Each toy has a bay for three AA cells, and two of these contacts take the current out of it: one at a plus pole, one at a minus pole. The same part must serve both.

- It drops into a slot against the bay's end wall, 0.9 mm deep, between side ribs 11.6 mm apart. These are sizes at the floor: the ribs, and the posts that bound the slot in front, taper upward by 0.55° a side. A catch 12.15 mm above the floor stands 0.5 mm out of the wall; the part passes it and must then stay under it.
- The cell's axis is 7.15 mm above the floor.
- At the plus pole, two posts 6.2 mm apart end 2.2 mm from the wall. A pip, at least 1 mm long, must touch; the flat end of a reversed cell must not.
- At the minus pole a conical spring, 7 mm inside its base coil, is soldered on and centred. It presses with up to 4.3 N.
- A lead is soldered on below the floor, which is 1.4 mm thick and has an opening at the wall, 4.4 mm wide and 1.4 mm out from it. A moving leg passes 4.9 mm below the floor's top.
- 0.72 A at most, indoors.
- 400,000 a year.

At 400,000 a year this is work for a progressive die. The strip is DC01 steel, 0.3 mm thick, nickel plated so that it solders and doesn't rust.

One dimple does both jobs. It rises 1.1 mm, so its top is 1.4 mm from the wall and 0.8 mm behind the posts: a 1 mm pip reaches it, a flat end stops short. Its foot is 6.6 mm across and centres the spring's 7 mm coil.

The plate is 11 × 12 mm. On the way in it has 0.9 − 0.5 − 0.3 = 0.1 mm to spare past the catch, so it isn't bent. The dimple is tighter. At the height of the cell's axis the taper leaves the posts 6.35 mm apart and the slot 0.97 mm deep in front of the catch's root; there the dimple is 6.6 − 2 × (0.97 − 0.5 − 0.3) = 6.26 mm wide, and passes with about 0.05 mm a side. Pushed back against the wall, it sits 0.15 mm under the catch. A barb on each side edge makes it 11.8 mm wide. At the barbs' height the ribs are 11.65 to 11.7 mm apart, so each barb bites 0.05 to 0.07 mm.

The solder lug is 2.6 mm wide with a 1.2 mm hole for the wire. It ends 4 mm below the floor's top, 0.9 mm clear of the leg.

CAD program (build123d, mm):

```python
"""End contact. x along the end wall, y up from the bay's floor, z from the wall toward the cell."""

from build123d import *

CELL_D = 14.3
CELL_PITCH = 14.7
CONTACT_T = 0.3
CONTACT_WIDE = 11
CONTACT_HIGH = 12
CONTACT_CORNER = 0.8
DIMPLE_D, DIMPLE_HIGH = 4.4, 1.1  # it meets a cell's pip, or centres a spring
LUG_WIDE, LUG_LONG, LUG_HOLE = 2.6, 4, 1.2  # it ends 0.9 short of the leg
BARB = [(0, 1), (0.4, 2.2), (0.4, 5), (0, 5)]


def dimple_places(cells):
    return [((k - (cells - 1) / 2) * CELL_PITCH, CELL_D / 2) for k in range(cells)]


cells = 1

spots = dimple_places(cells)
half = spots[-1][0] + CONTACT_WIDE / 2
with BuildPart() as strip:
    with BuildSketch():
        with Locations((0, CONTACT_HIGH / 2)):
            RectangleRounded(2 * half, CONTACT_HIGH, CONTACT_CORNER)
        for side in (1, -1):
            Polygon(*[(side * (half + out), up) for out, up in BARB[::side]], align=None)
        if cells == 1:
            with Locations((0, -LUG_LONG / 2)):
                Rectangle(LUG_WIDE, LUG_LONG)
            with Locations((0, -LUG_LONG + LUG_WIDE / 2)):
                Circle(LUG_HOLE / 2, mode=Mode.SUBTRACT)
    extrude(amount=CONTACT_T)
    for level, mode in ((CONTACT_T, Mode.ADD), (0, Mode.SUBTRACT)):
        with Locations(*[(x, y, level + DIMPLE_HIGH / 2) for x, y in spots]):
            Cone(DIMPLE_D / 2 + DIMPLE_HIGH, DIMPLE_D / 2, DIMPLE_HIGH, mode=mode)

result = strip.part
```
